In a robot joint, this part closes the motor's housing and holds the rotor's rear bearing, 40 × 52 × 7. Three per robot, 120 a year.

Datum: the joint's axis and a ledge in the aluminium housing, facing up. Below the ledge the bore is 85.06, with a 0.5 chamfer at its edge, above it 103. The motor's windings, 80.6 across, end 2.5 below the ledge. The bearing's lower face lies 1 below the ledge, and its outer ring is glued into your part. Nothing may stand higher than 7.3 above it, where a brake lever moves.

Three M4 standoffs, 7 across flats, hold the part down at radius 47, at 60°, 180° and 300°.

A brake pin slides in a hardened bush, 8 × 8 long, at radius 34 and 132.5°. It can take a blow of 1.5 kN sideways, 12.5 above the ledge.

At 138°, radius 49.5, a solenoid of 11 diameter sits in the housing. Your part keeps it in, but its 5 mm plunger comes up in its middle, and its leads 4.4 beside that, toward 180°. At 0°, wires need a way 20 wide from radius 34 outward.

Bearing, housing fit and hub are all round about one axis, so the part is turned from 6061-T6 bar, then drilled and milled. Turning bearing seat and pilot in one clamping keeps the rotor central in the motor.

A pilot of 85 mm enters the housing's bore. At 1 mm deep, less its own chamfer of 0.3 and the bore's of 0.5, it would guide over only 0.2 mm, which the scatter of the chamfers can use up. So the pilot has a rim, 85 mm outside and 82 inside, that reaches 2 mm below the ledge: it guides over 1.2 mm and ends 0.5 mm above the windings. The notch for the wires is cut through this rim too. The flange above is 102 mm across and 4 mm thick. The hub rises to 7 mm above the ledge, just under the lever. That makes it 8 mm thick, enough for the whole bush. A 1 mm lip closes the top of the 52.04 mm bearing seat.

The blow lands 9.5 mm above the bush's middle. The mean pressure is 1,500 / (8 × 8) = 23 MPa, and the tilt raises it at the edge by 1 + 6 × 9.5 / 8 to 190 MPa, still below yield.

The hub is 80 mm across, which keeps it about 3 mm clear of the standoffs. One notch passes the wires. A second frees plunger and leads, yet still covers 2 mm of the solenoid's inner edge.

CAD program (FreeCAD, mm):

```python
"""Large bearing plate. The joint's axis is z, and the housing's ledge lies at z = 17."""

import math
import FreeCAD as App
import Part
from FreeCAD import Vector

CLEAR = {3: 3.4, 4: 4.5, 5: 5.5, 6: 6.6, 8: 9}
SLIP = 0.04
LEAD_IN = 0.5
LEDGE = 17
PLATE_T = 4
HUB_TOP = 24
BEARING_W = 7
PILOT_RIM_DEEP, PILOT_RIM_W = 2, 1.5  # depth below the ledge; it ends just above the motor's windings
POST_ANGLES = (60, 180, 300)
SOLENOID_D, SOLENOID_ANGLE, SOLENOID_NOTCH = 11, 138, (-3.2, -4, 8)
BRAKE_PIN_BUSH, BRAKE_PIN_HUB = 8, 6  # it runs in a DIN 179 bush
YOKE = 16
MOTOR_D = 85
BEARING = (40, 52)
PLATE_D = 102
POST_R, POST_M = 47, 4
CABLE_NOTCH = (34, 20)
BRAKE_R, COIL_R = 34, 49.5


def polar(r, angle):
    return r * math.cos(math.radians(angle)), r * math.sin(math.radians(angle))


def rounded(w, l, h, r, corner):
    box = Part.makeBox(w, l, h, corner)
    upright = [e for e in box.Edges if e.BoundBox.ZLength > h / 2]
    return box.makeFillet(r, upright)


def hole(point, d, bottom, top):
    return Part.makeCylinder(d / 2, top - bottom, Vector(*point, bottom))


def brake_angle():
    """YOKE is the brake lever; its length sets the brake pin's distance from the solenoid."""
    return SOLENOID_ANGLE - math.degrees(math.acos((BRAKE_R ** 2 + COIL_R ** 2 - YOKE ** 2) / (2 * BRAKE_R * COIL_R)))


def cable_notch(z, h):
    start, w = CABLE_NOTCH
    return rounded(PLATE_D, w, h, 4, Vector(start, -w / 2, z))


def coil_notch(z, h):
    """For the solenoid's plunger and leads."""
    inner, left, right = SOLENOID_NOTCH
    notch = rounded(2 * SOLENOID_D, right - left, h, 3.5, Vector(COIL_R + inner, left, z))
    return notch.rotated(Vector(0, 0, 0), Vector(0, 0, 1), SOLENOID_ANGLE)


bore, top, low = (BEARING[1] + SLIP) / 2, LEDGE + PLATE_T, LEDGE - 1
pilot, lip, hub = MOTOR_D / 2, low + BEARING_W, BRAKE_R + BRAKE_PIN_HUB
rim = LEDGE - PILOT_RIM_DEEP

points = [(bore + LEAD_IN, low), (pilot - PILOT_RIM_W, low), (pilot - PILOT_RIM_W, rim), (pilot - 0.3, rim), (pilot, rim + 0.3),
          (pilot, LEDGE), (PLATE_D / 2, LEDGE), (PLATE_D / 2, top), (hub, top),
          (hub, HUB_TOP), (bore - 1.5, HUB_TOP), (bore - 1.5, lip), (bore, lip), (bore, low + LEAD_IN)]
outline = Part.makePolygon([Vector(r, 0, z) for r, z in points + points[:1]])
plate = Part.Face(outline).revolve(Vector(0, 0, 0), Vector(0, 0, 1), 360)

for angle in POST_ANGLES:
    plate = plate.cut(hole(polar(POST_R, angle), CLEAR[POST_M], low, top))
plate = plate.cut(hole(polar(BRAKE_R, brake_angle()), BRAKE_PIN_BUSH, low, HUB_TOP))
for notch in (cable_notch, coil_notch):
    plate = plate.cut(notch(rim, HUB_TOP - rim))

result = plate.removeSplitter()
Part.show(result)
```
